- Carries a computer (1.1 kg) and a router (0.53 kg) between the four posts of a robot's body. Three a year.
- Datum: the surface the boxes stand on, z = 0; x forward from the rear posts' axis, y from the centreline.
- Posts: 20 × 20 mm T-slot profile at x = 0 and 171, inner faces at y = ±110.5, M5 nuts at any height.
- Router: 90 × 132 mm, centred at x = 27. Computer: 100 × 132 mm, centred at x = 137. Each has M4 ear holes at ±30 mm in x and ±73 mm in y from its centre.
- A 4 mm camera cable runs fore and aft close under the boxes at y = 27 and needs holding.
- Room below: battery leads arch up to z = -53.
- The boxes must come off from above with a screwdriver alone.

A channel spans the posts: a flat top 221 mm wide and 215 mm long, with a 30 mm lip down each side. The lips lie on the posts' inner faces and are screwed into their slots 20 mm below the top, so the tray also braces the four posts against each other. They end 23 mm above the battery leads.

It is 3 mm 5052, laser cut and bent twice. Strength doesn't set the gauge: 16 N in the middle of the span gives under 3 MPa. The length covers both boxes with 5 mm to spare at each end.

Eight clinch nuts under the ears let the boxes be screwed down from above with nothing to hold below. Two 5 mm holes, 9 mm apart, take a tie round the camera's cable. Tumbling rounds the cut edges, which would otherwise chafe it.

The part in CadQuery (millimetres):

```python
"""Computer tray. Here x = 0 lies 132 mm forward of the rear posts' axis; z = 0 is the face that the boxes stand on."""

import cadquery as cq

SIDES = (-1, 1)
THIN = 1.5
PLATE = 3
CLEAR = {3: 3.4, 4: 4.5, 5: 5.5, 6: 6.6}
CLINCH_HOLE = {3: 4.2, 4: 5.4, 5: 6.4}
LANE = 9
TIE_HOLE = 5
CAMERA_TIE_X = -52
BODY_W = 324
PROFILE = 20
SIDE_SPACER = 30  # between post and side panel
POST_X = (-132, 39)
POST_Y = BODY_W / 2 - THIN - SIDE_SPACER - PROFILE / 2
TRAY_X, TRAY_Z, TRAY_LIP, TRAY_SCREW_Z = (-155, 60), 250, 30, 230
LOW_PORTS = (-2, 1, 3)  # the lanes of the computer's ports for control board, lidar and rear camera
ROUTER_X = -105
COMPUTER_X = 5
BOX_EAR = (30, 73)


def pairs(x, y):
    return [(x, -y), (x, y)]


def tie_holes(lanes, u=0):
    """The holes on both sides of the cables in those lanes, in a row at u."""
    return [(u, LANE * k) for k in sorted({lane + j / 2 for lane in lanes for j in SIDES})]


def rounded_block(width, height, radius):
    """A block as long as the tray, standing on the lips' lower edge, with its upper long edges rounded."""
    return (
        cq.Workplane("XY", origin=(TRAY_X[0], 0, -TRAY_LIP))
        .box(TRAY_X[1] - TRAY_X[0], width, height, centered=(False, True, False))
        .edges("|X and >Z")
        .fillet(radius)
    )


BOX_SCREWS = [p for x in (ROUTER_X, COMPUTER_X) for k in SIDES for p in pairs(x + k * BOX_EAR[0], BOX_EAR[1])]

y = POST_Y - PROFILE / 2
side_screws = (
    cq.Workplane("XZ")
    .pushPoints([(x, TRAY_SCREW_Z - TRAY_Z) for x in POST_X])
    .circle(CLEAR[5] / 2)
    .extrude(y, both=True)
)

result = (
    rounded_block(2 * y, TRAY_LIP, 4 + PLATE)
    .cut(rounded_block(2 * (y - PLATE), TRAY_LIP - PLATE, 4))
    .copyWorkplane(cq.Workplane("XY"))
    .pushPoints(BOX_SCREWS)
    .hole(CLINCH_HOLE[4], PLATE)
    .copyWorkplane(cq.Workplane("XY"))
    .pushPoints(tie_holes([LOW_PORTS[2]], CAMERA_TIE_X))
    .hole(TIE_HOLE, PLATE)
    .cut(side_screws)
)
```
